- Seals the bolted joint between two sections of an open coolant trough, along both sides and the bottom.
- Trough: 780 mm wide and 235 mm deep outside; walls 5 mm, floor 6 mm thick. Each section ends in a flange round its outside, flush with the ends of walls and floor.
- A steel spacer holds the flange faces 4 mm apart. Its inner edge lies 8 mm outside the trough.
- Thirteen M10 bolts clamp the joint, on lines 18 mm outside the trough.
- Nothing may stand into the trough, where scrapers and chains pass.
- Medium: water-based emulsion with abrasive fines, at most 160 mm deep over the floor, so 1.6 kPa.
- The sections are drawn together horizontally; the seal must stay in place meanwhile.
- 60 a year.

The pressure is tiny, so what matters is an even squeeze and a seal without joints. I cut one U-shaped strip from 5 mm NBR sheet, which withstands the emulsion's oil. No mould is needed for 60 a year.

The spacer sets the squeeze, not the fitter: 5 mm closes to 4 mm, or 20%. The bolts clamp steel on steel and pass outside the strip, so it has no holes.

The strip is 10 mm wide, from 2 mm inside the trough's outer face to 8 mm outside it. It thus covers the seam between trough and flange. Outside it touches the spacer, so it can only spread inward. Its width grows to 10 x 5 / 4 = 12.5 mm, which brings the edge 4.5 mm in from the outer face. That is still 0.5 mm behind the walls' inner faces and 1.5 mm below the floor's top. Contact adhesive holds it on one flange during assembly.

The part in CadQuery (millimetres):

```python
"""Joint gasket. Squeezed, it spreads 2.5 inward, and still stays behind floor and walls"""

import cadquery as cq

HALF = 390
DEPTH = 235
GASKET_T = 5
GASKET_IN, GASKET_OUT = -2, 8  # its edges, from the trough's outside


def joint_band(inner, outer, radius):
    """A U round the trough, between two distances from its outside."""
    x, low, half, depth = HALF + outer, -DEPTH - outer, HALF + inner, DEPTH + inner
    corners = [(-x, 0), (-x, low), (x, low), (x, 0), (half, 0), (half, -depth), (-half, -depth), (-half, 0)]
    return cq.Sketch().polygon(corners + corners[:1]).vertices("<Y").fillet(radius).reset()


result = (
    cq.Workplane("XZ")
    .placeSketch(joint_band(GASKET_IN, GASKET_OUT, 1))
    .extrude(GASKET_T / 2, both=True)
)
```
